Design the small bevel gear that passes the last axis's drive round the corner in a robot wrist. It turns inside a larger hollow gear that has its own speed. Zero is where the bevel axes cross, counting back toward the forearm.

- Mate: 17 straight teeth, module 2, face 7 mm, at 90°, equal speed.
- The hollow gear offers a 32 mm bearing seat up to 33.5 mm, a 30 mm bore from there to 77.5 mm, and an oil seal for a 17 mm shaft from 80 to 87 mm.
- The drive arrives through a coupling with an internal spline: 24 teeth, module 0.6, 25°, from 102 to 117 mm.

The wrist is pulled off for service, so the drive must part by sliding. Leave 2 mm for heat and tolerance. The mesh is set by shims. Peak 17.5 N m, 2,460 rpm, greased. 1,200 a year.

Gear and shaft are one piece, because the bore round them leaves no room for a keyed joint.

Behind the 17 teeth comes a 24 mm shoulder, then a 20 mm seat for a 6804 bearing, which fills the 32 mm seat close to the load. A 6903 sits at 68 to 75 mm on 17 mm, and fits the 30 mm bore. Both are held by circlips. Shim packs lie on both sides of the first bearing, so leaves moved from one to the other shift the mesh without adding play.

The 17 mm seal track follows, then a 12.75 mm neck where the hob runs out. It is the weakest section: 17.5 N m twists it with 43 MPa. The spline runs from 101 to 115 mm, 2 mm short of the end of the coupling's spline, and its flanks bear no more than 10 MPa.

It is turned from 16MnCr5, with the spline hobbed and the teeth milled. It is hardened only as far as the seal track, then ground.

The model, in CadQuery:

```python
"""Twist bevel gear."""

import math
import cadquery as cq

LEAD_IN = 0.5
SNUG = 0.012  # the grip of a pressed bearing ring: k5 on a shaft, N6 in a seat; more would take up its play
SHIM = 0.5  # a pack of leaves, as drawn


def polar(radius, angle):
    return (radius * math.cos(math.radians(angle)), radius * math.sin(math.radians(angle)))


BACKLASH = 0.04  # off each tooth of the spline, in modules
BEVEL_BACKLASH = 0.015  # these gears are set by shims
BEVEL_ROOT = 1.45  # in modules


class Spline:
    """A greased involute spline that slides on its flanks; the shaft is cut by a gear hob of 25 degrees, not one of 30"""

    def __init__(self, count, module=0.6, pressure_angle=25, lead=1.2, run_out=10):
        self.count = count
        self.module = module
        self.pressure_angle = pressure_angle
        self.lead = lead
        self.run_out = run_out

    @property
    def tip(self):
        return self.module * (self.count + 2)

    def nose(self, start, end):
        """Corners of the blank, from the neck's start to the shaft's end."""
        return [(self.tip, start - self.run_out), (self.tip, end - self.lead), (self.tip - 2 * self.lead, end)]

    def neck(self, start):
        return (self.module * (self.count - 2.75), start - self.run_out, start)


def half_tooth(module, count, radius, backlash, pressure_angle=20):
    """Half the angle that an involute tooth takes up at a radius."""
    at_pitch = math.radians(pressure_angle)
    pressure = math.acos(min(1, module * count / 2 * math.cos(at_pitch) / radius))
    return (math.pi / 2 - backlash) / count + math.tan(at_pitch) - at_pitch - math.tan(pressure) + pressure


def around(gap, count):
    """A gap between each two teeth; a tooth points along +x."""
    return cq.Workplane("XY").polarArray(0, 180 / count, 360, count).eachpoint(lambda loc: gap.moved(loc))


def tooth_gaps(spline, start, end):
    """What a hob takes from the blank; a tooth points along +x."""
    module, count = spline.module, spline.count
    tip, root = spline.tip / 2 + 0.15 * module, module * (count / 2 - 1.25)
    foot = module * count / 2 * math.cos(math.radians(spline.pressure_angle))
    flank = [
        polar(radius, -math.degrees(math.pi / count - half_tooth(module, count, radius, BACKLASH, spline.pressure_angle)))
        for radius in (root, foot, (foot + tip) / 2, tip)
    ]
    other = [(u, -v) for u, v in flank]
    gap = (
        cq.Workplane("XY")
        .workplane(offset=start - 0.2)
        .moveTo(*flank[0])
        .lineTo(*flank[1])
        .threePointArc(flank[2], flank[3])
        .lineTo(*other[3])
        .threePointArc(other[2], other[1])
        .lineTo(*other[0])
        .close()
        .extrude(end - start + 0.4)
    )
    return around(gap.val(), count)


class Bevel:
    """A straight mitre gear: its apex is the origin, and its body lies toward +z."""

    def __init__(self, module, count, face):
        self.module = module
        self.count = count
        self.face = face

    @property
    def cone(self):
        return self.module * self.count / math.sqrt(2)

    @property
    def toe(self):
        return 1 - self.face / self.cone

    def corner(self, height, scale=1):
        """(diameter, z) on the back cone, so many modules above the pitch cone."""
        return (math.sqrt(2) * (self.cone + height * self.module) * scale, (self.cone - height * self.module) / math.sqrt(2) * scale)

    def blank(self):
        return [self.corner(-BEVEL_ROOT - 0.2, self.toe), self.corner(1, self.toe), self.corner(1), self.corner(-BEVEL_ROOT - 0.5)]

    def half_gap(self, height):
        """Square to the gap's middle line, so that the flank is met further out than this height."""
        level, count, half = self.cone + height * self.module, self.count * math.sqrt(2), 0
        for _ in range(3):
            half = level * math.tan(math.pi / count - half_tooth(self.module, count, math.hypot(level, half), BEVEL_BACKLASH))
        return half

    def flank(self):
        """(height in modules, half the gap) on the back cone."""
        return [(-BEVEL_ROOT, self.half_gap(-1) * 0.6), *[(height, self.half_gap(height)) for height in (-1.15, -0.7, -0.3, 0.1, 0.55, 1.1)]]


def bevel_gaps(bevel):
    """The gaps between the teeth, which run to the apex; a tooth points along +x."""
    rim = [(*bevel.corner(height), way * half) for way in (1, -1) for height, half in bevel.flank()[::way]]
    ends = [
        cq.Wire.makePolygon([cq.Vector(diameter / 2, y, z) * scale for diameter, z, y in rim], close=True)
        for scale in (bevel.toe - 0.04, 1.04)
    ]
    return around(cq.Solid.makeLoft(ends, True), bevel.count)


TWIST_BEVEL = Bevel(2, 17, 7)
CIRCLIP = {17: (16.2, 1), 20: (19, 1.2)}  # DIN 471: groove, thickness


def groove(shaft, face):
    """The groove (diameter, from, to) of a circlip that bears on a face and lies above it."""
    diameter, thickness = CIRCLIP[shaft]
    return (diameter, face, face + thickness + 0.1)


SHAFT_SPLINE = Spline(24)
SMALL_BEVEL_BACK = 26
SHAFT_SEAL_BACK = 87
STUB_TEETH = (101, 115)
BEVEL_BEARING_BACK, NOSE_BEARING_BACK = SMALL_BEVEL_BACK + SHIM + 7, 75  # bearings 6804 and 6903, on the twist bevel gear's shank

# corners (diameter, z) of the turned blank
outside = [
    *TWIST_BEVEL.blank(),
    (24, TWIST_BEVEL.blank()[-1][1]),
    (24, SMALL_BEVEL_BACK),
    (20 + SNUG, SMALL_BEVEL_BACK),
    (20 + SNUG, BEVEL_BEARING_BACK + 4),
    (19.2, BEVEL_BEARING_BACK + 4),
    (19.2, NOSE_BEARING_BACK - 7),
    (17 + SNUG, NOSE_BEARING_BACK - 7),
    (17 + SNUG, NOSE_BEARING_BACK + 0.5),
    (17, NOSE_BEARING_BACK + 0.5),
    (17, SHAFT_SEAL_BACK + 1.5 - LEAD_IN),
    *SHAFT_SPLINE.nose(*STUB_TEETH),
]
grooves = [
    groove(20, BEVEL_BEARING_BACK + SHIM),
    groove(17, NOSE_BEARING_BACK),
    SHAFT_SPLINE.neck(STUB_TEETH[0]),
]

gear = (
    cq.Workplane("XZ")
    .polyline([(diameter / 2, z) for diameter, z in outside] + [(0, outside[-1][1]), (0, outside[0][1])])
    .close()
    .revolve(360, (0, 0, 0), (0, 1, 0))
)
for diameter, start, end in grooves:
    gear = gear.cut(
        cq.Workplane("XY").workplane(offset=start).circle(diameter / 2 + 5).circle(diameter / 2).extrude(end - start)
    )

gear = gear.cut(bevel_gaps(TWIST_BEVEL))
gear = gear.cut(tooth_gaps(SHAFT_SPLINE, *STUB_TEETH))

result = gear
```
